- Carries the moving end of a cable chain beside a robot's carriage.
- Datum: the long edge of the carriage's flat top plate. The chain runs parallel to it, outside.
- Top plate: two M6 threads, 20 mm in from the edge and 42 mm apart.
- Chain: 46 mm wide, centred 29 mm outside the edge. Its lug lies flat and has two holes for M5 screws, 24 mm apart across the chain, 7 mm off the middle between the M6 threads.
- Height: the chain's bend radius is 90 mm, and the lug's seat should lie 4 to 8 mm above the top plate.
- Room: a column's wall stands 53 mm in from the edge.
- Load: 50 N of chain and cables, up or down, at every start and stop.
- One per machine, 200 a year.

The lug needs a flat seat a few millimetres above the top plate, and a plain 5 mm plate gives that without a bend. It is laser cut from 5052 sheet, 88 x 72 mm with 4 mm corners.

It reaches 54 mm past the edge, 2 mm beyond the chain's outer side. Inward it stops 34 mm from the edge, 19 mm short of the column. Pressing down, the load bends it most at the top plate's edge: 50 N × 29 mm over a section 72 mm wide and 5 mm thick is about 5 MPa. Pulling up, it bends it most at the M6 screws: 50 N × 49 mm over the 58.8 mm that the two holes leave is about 10 MPa. Both are low for 5052, so thickness is set by the seat's height and the threads, not by strength.

Two 6.6 mm holes take the M6 screws. The lug's two M5 threads are cut straight into the plate, which gives them six turns and saves loose nuts under the overhang.

CAD program (CadQuery, mm):

```python
"""Chain bracket. It lies on the top plate at z = 0; the plate's long edge is at x = -140, with the chain toward -x, and the middle between the M6 threads is at y = 26."""

import cadquery as cq

CLEAR = {2: 2.4, 2.5: 2.9, 3: 3.4, 4: 4.5, 5: 5.5, 6: 6.6, 8: 9, 16: 17}
TRAY_X = -169
CHAIN_MOVING_Y, CHAIN_LUG, CHAIN_LUG_SCREWS = 15, 28, (-12, 12)
SCREW_X, SCREW_Y = -120, (5, 47)

CHAIN_LUG_Y = CHAIN_MOVING_Y + CHAIN_LUG - 10

(x0, x1), (y0, y1), t = (-194, -106), (-10, 62), 5
plate = (
    cq.Workplane("XY")
    .box(x1 - x0, y1 - y0, t, centered=False)
    .translate((x0, y0, 0))
    .edges("|Z")
    .fillet(4)
    .faces(">Z")
    .workplane(origin=(0, 0, 0))
    .pushPoints([(SCREW_X, y) for y in SCREW_Y])
    .hole(CLEAR[6])
    .faces(">Z")
    .workplane(origin=(0, 0, 0))
    .pushPoints([(TRAY_X + x, CHAIN_LUG_Y) for x in CHAIN_LUG_SCREWS])
    .hole(5)
)

result = plate
```
